One shaft carries the motor's rotor and both impellers of our blower. It turns at 2,900 rpm with 18 N m. The impellers run 0.4 mm from their housings, so it must be stiff; the rotor weighs under 200 N.

Positions in mm, back from the front bearing's front face:

- 0–16: front bearing, 30 bore
- 27–57 and 129–159: impeller hubs, 32 bore, keys 10 × 8 × 25
- 164–168: lips of a dry-running seal, 40
- 252–372: rotor core, 42 bore, pressed on from the front
- 416–432: rear bearing, 30 bore
- 438–444: rubber V-ring, 28
- 446–472: fan, 24 bore, key 8 × 7 × 18, circlip behind

An M10 screw and washer at the front clamp the bearing, the hubs and the sleeves between them against the shaft. The seal is already in its housing when the shaft goes in from the rear. Plan for 3,000 a year.

Stiffness decides the diameters, not strength. The bearings are 416 mm apart, and even a plain 30 mm bar would sag only 200 × 416³ / (48 × 210,000 × 39,800) = 0.04 mm. Torsion at a keyway, taken as a 27 mm bar, is 16 × 18,000 / (π × 27³) = 4.7 MPa.

The steps rise from both ends to a 45 mm collar, so each part slides over the seats before its own. The collar stops the rotor core, which is pressed on with 0.06 mm of interference. The step from 32 to 40 mm takes the clamping force of the front stack. The front end stops 1 mm inside the bearing's face, so the washer bears on the bearing and not on the shaft.

The shaft is turned from C45, which can be hardened where the seal runs; the seats are ground. A 3 mm cone from 36.8 to 40 mm spreads the seal's lips as the shaft enters. All three keyways lie on one side and are milled in one clamping.

CAD program (build123d, mm):

```python
"""Shaft. z runs back from its front end, which lies 1 mm behind the front bearing's front face.

The y of the steps, keyways and circlip is 14 more than the position from that bearing face.
"""

from collections import namedtuple
from math import cos, radians, sin, sqrt, tan
from build123d import *

WALL = 4
PITCH = {5: 0.8, 6: 1, 8: 1.25, 10: 1.5, 20: 1.5}
CLEAR = {5: 5.5, 6: 6.6, 8: 9}
GASKET_SET = 1.2
AXIS_H, STAGE2_Y, BACK = 200, 56, 51
STAGE1_Y = STAGE2_Y + 2 * BACK
IMPELLER_HALF = 25
HUB_HALF = 15
GAP = 0.4
CHANNEL_R = 150
LAND = IMPELLER_HALF + GAP
SPIGOT_L = 3
JOINT, FLANGE_BACK = LAND + SPIGOT_L, 21
BOLTS, BOLT_R, LUG_TOP, REAR_BOSS = 7, 189, 36, 17
STEP = 360 / BOLTS
STRIPPER1, STRIPPER2 = 270, 270 - STEP
LEAD_IN_D, LEAD_IN_L = 36.8, 3  # DIN 3760 cone that leads a lip onto its track
BEARING_W = 16
PAD_ANGLE, PAD_R, PAD_TOP, PAD_THREAD = STRIPPER2 - 180, 120, 56, 16
CAP_SEAT = 45
CAP_T = 6
CAP_SCREW_R = 41
RING_R = 213
RING_FACE = 25
COWL_W = 99
COWL_LEAVES = (156, 229)
COWL_SCREW_S = 26
COWL_SCREW_Z = 13
COWL_SEAT_T = 8
COWL_Z = 2 * BACK + RING_FACE - COWL_W
CASING_L = 182
CASING_END = 5
TIE_R = 41
TIE_ANGLE = 18
PILOT_H = 4
OUTLET_X, OUTLET_DROP, OUTLET_Z, OUTLET_T, ADAPTER_T = -210, 36, -8, 7, 14
FLANGE_T = 6
INLET_Z = -64
NECK_BEND = 46
NECK_L = 138
NECK_FLANGE = 9
ADAPTER_TOP, NECK_TOP = ADAPTER_T + PILOT_H, NECK_L + PILOT_H
FRAME_Y = 206
FRAME_L = 215
FIN_R = 123
DECK = 108
MOTOR_TIE_R = 109
SHIELD_Y, MOTOR_SEAT = FRAME_Y + FRAME_L, STAGE1_Y - FRAME_Y
CORE_Y = 266
CORE_L = 120
SHIELD_EAR = 8
SHIELD_FLOOR = 27
WAVE_H = 2
FAN_Y = 460
FAN_HUB_L = 26
HOOD_R = 128
HOOD_T = 1
HOOD_SCREW_Y = 428
SHAFT_Y = 15
JOURNAL_D = 30
SEAT_D = 32
SLEEVE_D = 40
CORE_D = 42
TAIL_D = 28
FAN_D = 24
REAR_BEARING_Y = SHIELD_Y + SHIELD_FLOOR - WAVE_H - BEARING_W
SHAFT_STEPS = [(JOURNAL_D + 0.01, 31), (SEAT_D - 0.02, STAGE1_Y + HUB_HALF), (SLEEVE_D, CORE_Y - 2), (CORE_D + 0.06, CORE_Y + CORE_L),
               (45, CORE_Y + CORE_L + 6), (37, REAR_BEARING_Y), (JOURNAL_D + 0.01, REAR_BEARING_Y + BEARING_W), (TAIL_D, FAN_Y), (FAN_D, 492)]
KEY, KEY_DEPTH, FAN_KEY, FAN_KEY_DEPTH = (10, 8, 25), 5, (8, 7, 18), 4  # DIN 6885 A
KEYWAYS = [(STAGE2_Y, KEY, SEAT_D / 2 - KEY_DEPTH), (STAGE1_Y, KEY, SEAT_D / 2 - KEY_DEPTH), (FAN_Y + FAN_HUB_L / 2, FAN_KEY, FAN_D / 2 - FAN_KEY_DEPTH)]
CLIP_Y, CLIP_D, CLIP_W = FAN_Y + FAN_HUB_L + 0.1, 22.9, 1.3  # DIN 471 24 x 1.2
BOX_Y = 299
BOX_W = 114
BOX_H = 50
LID_SCREW = 49
GLAND_Y = 25
GLAND_Z = 32
GLAND_X = BOX_W / 2 - 1
BOARD_Y = 10
BOARD_Z = 10
STUD_PITCH = 22
EARTH = (-38, -36, 16)
BOX_FEET = [(x, y) for x in (-24, 24) for y in (-28, 44)]
BASE_H = 29
FOOT_X = 100
FOOT_YS = (192, 214)
SOLE_T = 6.5
PROP_Y = 325
SOLE = AXIS_H - BASE_H
FEET = [(i * FOOT_X, y) for i in (-1, 1) for y in FOOT_YS]


def polar(r, angle, z=0):
    return Vector(r * cos(radians(angle)), r * sin(radians(angle)), z)


def circle_of(r, start, count, z):
    return [polar(r, start + k * 360 / count, z) for k in range(count)]


INLET = polar(CHANNEL_R, STRIPPER1 + STEP / 2)
COWL_SEATS = [Rot(Z=a) * Pos(RING_R, way * COWL_SCREW_S) for a, way in zip(COWL_LEAVES, (1, -1))]
Holes = namedtuple("Holes", "name at out d depth kind")
UP = (0, 0, 1)
DOWN = (0, 0, -1)
HOLES = {
    "front cover": [Holes("rim screws", circle_of(BOLT_R, STRIPPER1, BOLTS, LUG_TOP), UP, CLEAR[6], LUG_TOP - JOINT, "drill"),
                    Holes("cap screws", circle_of(CAP_SCREW_R, PAD_ANGLE, 4, CAP_SEAT), UP, 6, 12, "blind"),
                    Holes("mounting pads", circle_of(PAD_R, PAD_ANGLE, 3, PAD_TOP), UP, 10, PAD_THREAD, "blind")],
    "middle housing": [Holes("rim screws", circle_of(BOLT_R, STRIPPER1, BOLTS, JOINT), UP, CLEAR[6], JOINT - FLANGE_BACK, "drill"),
                       Holes("adapter screws", [(OUTLET_X, p.X - OUTLET_DROP, OUTLET_Z - p.Y) for p in circle_of(TIE_R, -TIE_ANGLE, 2, 0)], (-1, 0, 0), CLEAR[6], OUTLET_T, "drill"),
                       *[Holes("cowl screw", [seat.position + (0, 0, RING_FACE - COWL_SCREW_Z)], polar(1, a), 5, COWL_SEAT_T, "tap") for seat, a in zip(COWL_SEATS, COWL_LEAVES)]],
    "middle cover": [Holes("rim screws", circle_of(BOLT_R, STRIPPER1, BOLTS, BACK), UP, CLEAR[6], BACK - JOINT, "drill"),
                     *[Holes("cowl screw", [seat.position + (0, 0, COWL_Z + COWL_SCREW_Z)], polar(1, a), 5, COWL_SEAT_T, "tap") for seat, a in zip(COWL_SEATS, COWL_LEAVES)]],
    "rear housing": [Holes("rim screws", circle_of(BOLT_R, STRIPPER1, BOLTS, JOINT), UP, 6, JOINT - REAR_BOSS, "tap"),
                     Holes("motor rods", circle_of(MOTOR_TIE_R, 45, 4, MOTOR_SEAT), DOWN, 8, 17, "blind"),
                     Holes("neck screws", [INLET + p for p in circle_of(TIE_R, TIE_ANGLE, 2, INLET_Z)], DOWN, 8, 12.5, "blind"),
                     Holes("foot screws", [(x, -SOLE, STAGE1_Y - y) for x, y in FEET], (0, -1, 0), CLEAR[8], SOLE_T, "drill")],
    "bearing cap": [Holes("cap screws", circle_of(CAP_SCREW_R, PAD_ANGLE, 4, CAP_T), UP, CLEAR[6], CAP_T, "drill")],
    "motor frame": [Holes("eye bolt", [(0, -DECK, 16)], (0, -1, 0), 8, 15, "tap"),
                    Holes("box screws", [(x, -DECK, BOX_Y - FRAME_Y + y) for x, y in BOX_FEET], (0, -1, 0), 5, 11.5, "blind"),
                    Holes("earth screw", [(-24, -DECK, 170)], (0, -1, 0), 5, 10, "blind"),
                    Holes("prop screw", [(0, FIN_R, PROP_Y - FRAME_Y)], (0, 1, 0), 8, 16, "blind")],
    "end shield": [Holes("motor rods", circle_of(MOTOR_TIE_R, 45, 4, SHIELD_EAR), UP, CLEAR[8], SHIELD_EAR, "drill"),
                   *[Holes("fan cover screw", [polar(HOOD_R - HOOD_T, a, HOOD_SCREW_Y - SHIELD_Y)], polar(1, a), 5, 11, "blind") for a in range(0, 360, 90)]],
    "terminal box": [Holes("lid screws", circle_of(LID_SCREW * sqrt(2), 45, 4, BOX_H), UP, 5, 13, "blind"),
                     Holes("box screws", [(x, y, WALL) for x, y in BOX_FEET], UP, CLEAR[5], WALL + GASKET_SET, "drill"),
                     Holes("board screws", [(0, BOARD_Y + y * STUD_PITCH / 2, BOARD_Z) for y in (-1, 1)], UP, 5, BOARD_Z, "tap"),
                     Holes("earth screw", [EARTH], UP, 5, 10, "blind")],
    "adapter": [Holes("adapter screws", circle_of(TIE_R, -TIE_ANGLE, 2, ADAPTER_TOP), UP, CLEAR[6], ADAPTER_TOP, "drill"),
                Holes("counterbores", circle_of(TIE_R, -TIE_ANGLE, 2, ADAPTER_TOP), UP, 11, 10, "flat"),
                Holes("tie screws", circle_of(TIE_R, TIE_ANGLE, 2, ADAPTER_TOP), UP, 6, ADAPTER_TOP, "tap")],
    "neck": [Holes("neck screws", circle_of(TIE_R, 0, 2, 0), DOWN, CLEAR[8], NECK_FLANGE, "drill"),
             Holes("tie screws", [(2 * NECK_BEND + x, 0, NECK_TOP) for x in (TIE_R, -TIE_R)], UP, 6, 16, "blind")],
    "outlet casing": [Holes("tie screws", circle_of(TIE_R, TIE_ANGLE, 2, CASING_L), UP, CLEAR[6], CASING_END, "drill")],
    "inlet casing": [Holes("tie screws", circle_of(TIE_R, -TIE_ANGLE, 2, CASING_L), UP, CLEAR[6], CASING_END, "drill")],
    "port flange": [Holes("tie screws", circle_of(TIE_R, 0, 2, 0), DOWN, CLEAR[6], FLANGE_T, "drill")],
    "shaft": [Holes("end screw", [(0, 0, 0)], DOWN, 10, 23, "blind")],
}
ENTRIES = [(GLAND_X, y, GLAND_Z) for y in (GLAND_Y, -GLAND_Y)]
HOLES["terminal box"] += [Holes("gland seats", [(x + 1, y, z) for x, y, z in ENTRIES], (1, 0, 0), 28, 1, "flat"), Holes("cable entries", ENTRIES, (1, 0, 0), 20, 9, "tap")]


def outline(points):
    """A face through (x, y) corners; a third number rounds that corner."""
    with BuildSketch() as s:
        Polygon(*[p[:2] for p in points], align=None)
        for p in points:
            if len(p) > 2:
                fillet(s.vertices().sort_by_distance((*p[:2], 0))[0], p[2])
    return s.sketch


def turned(points):
    with BuildPart() as p:
        with BuildSketch(Plane.XZ):
            add(outline(points))
        revolve(axis=Axis.Z)
    return p.part


def ring(bore, outside, length):
    return turned([(bore / 2, 0), (outside / 2, 0), (outside / 2, length), (bore / 2, length)])


def holes(sets):
    """The room that drills and taps leave."""
    tools = []
    for h in sets:
        points = [(0, 0.3), (h.d / 2, 0.3), (h.d / 2, -h.depth), (0, -h.depth - 0.3 * h.d * (h.kind == "point"))]
        if h.kind == "blind":
            core, floor = round(h.d - PITCH[h.d], 1) / 2, h.depth + 2 * PITCH[h.d]
            points[3:] = [(core, -h.depth), (core, -floor), (0, -floor - core * tan(radians(20)))]
        tools += [Plane(at, z_dir=h.out) * turned(points) for at in h.at]
    return tools


points, z = [(0, 0)], 0
for (before, _), (d, y), (after, _) in zip([(0, 0)] + SHAFT_STEPS, SHAFT_STEPS, SHAFT_STEPS[1:] + [(0, 0)]):
    start, long = (LEAD_IN_D, LEAD_IN_L) if d == SLEEVE_D else (d - 1, 0.5)
    points += [(start / 2, z), (d / 2, z + long)] if before < d else [(d / 2, z)]
    z = y - SHAFT_Y
    points += [(d / 2, z - 0.5), (d / 2 - 0.5, z)] if after < d else [(d / 2, z)]
with BuildPart() as p:
    add(turned(points + [(0, z)]))
    add(Pos(Z=CLIP_Y - SHAFT_Y) * ring(CLIP_D, 30, CLIP_W), mode=Mode.SUBTRACT)
    add(holes(HOLES["shaft"]), mode=Mode.SUBTRACT)
    for y, (wide, _, long), floor in KEYWAYS:
        with BuildSketch(Plane.XZ.offset(floor)), Locations((0, y - SHAFT_Y)):
            SlotOverall(long, wide, rotation=90)
        extrude(amount=10, mode=Mode.SUBTRACT)

result = p.part
```
